- A round skirt that turns with a cassette platform. It hides stops, sensors and a moving cable from the operator, and stiffens the sheet it stands on.
- Drawn upside down. Datum: top of that sheet and the drum's middle.
- Sheet: aluminium 5052, 2.5 mm thick, 203 x 210 mm, flat out to 100 mm from the middle line on its two 203 mm sides, which are bent down. The joint is permanent, and sheet and drum are coated together.
- Inside: fixed brackets that the drum swings past reach up to 95 mm from its middle.
- Above: the machine's post tops lie 36 mm over the sheet; the skirt may not stand higher.
- A snap-in plug for a 16 mm hole, its head 18.5 mm across, closes a sight hole at -36°, 11 mm above the sheet.
- Load: a hand of 100 N on the platform, 180 mm from the swivel axis, bends the sheet and so the joint.
- Wiped with isopropanol and water. 150 a year.

The brief leaves a ring between 95 and 100 mm radius. An outside of Ø200 with a 3 mm wall uses the sheet's full flat width and clears the brackets by 2 mm.

A ring this thin would be nearly all chips if turned from solid. It is a laser-cut strip of 5052, rolled and butt welded, and the same alloy as the sheet lets both be welded and anodised together.

Eight feet, 9 mm wide and 0.7 mm high, carry it. Each has a 5 mm tab that passes through the 2.5 mm sheet. The tab places the drum without a jig, is plug welded from below, and gets a fillet weld inside. Welding at eight spots puts less heat into the flat sheet than a full seam.

Above the feet the wall is 34.3 mm high. Its rim stands 35 mm over the sheet, so it stops 1 mm below the level of the post tops. The plug's hole is drilled after rolling, so it stays round.

The part in build123d (millimetres):

```python
"""Drum. Rolled from strip; it stiffens the pan. Each foot has a tab, plug welded in its slot of the pan, and a fillet weld inside."""

from build123d import *

PAN_Z = 37
PAN_T = 2.5
DRUM_D, DRUM_H = 200, 35
DRUM_T, DRUM_TAB_W = 3, 5
DRUM_FEET, DRUM_FOOT_W, DRUM_FOOT_H = 8, 9, 0.7
PLUG_ANGLE = -36
PLUG_Z = 48
PLUG_HOLE_D = 16
UP = (Align.CENTER, Align.CENTER, Align.MIN)
DOWN = (Align.CENTER, Align.CENTER, Align.MAX)
DRUM_TABS = [Rot(Z=360 * (k + 0.5) / DRUM_FEET) * Pos((DRUM_D - DRUM_T) / 2, 0) for k in range(DRUM_FEET)]
PLUG = Rot(Z=PLUG_ANGLE) * Pos(DRUM_D / 2, 0, PLUG_Z) * Rot(Y=90)


def blind_hole(d, depth):
    Cylinder(d / 2, depth, align=DOWN, mode=Mode.SUBTRACT)


def ring(bore, outside, height):
    with BuildPart() as part:
        Cylinder(outside / 2, height, align=UP)
        Hole(bore / 2)
    return part.part


with BuildPart() as drum:
    with Locations(*DRUM_TABS):
        Box(2 * DRUM_T, DRUM_FOOT_W, DRUM_FOOT_H, align=UP)
        Box(2 * DRUM_T, DRUM_TAB_W, PAN_T, align=DOWN)
    with Locations((0, 0, DRUM_FOOT_H)):
        Cylinder(DRUM_D, DRUM_H, align=UP)
    with Locations((0, 0, -PAN_T)):
        add(ring(DRUM_D - 2 * DRUM_T, DRUM_D, PAN_T + DRUM_H), mode=Mode.INTERSECT)
    with Locations(Pos(Z=-PAN_Z) * PLUG):
        blind_hole(PLUG_HOLE_D, 2 * DRUM_T)

result = drum.part
```
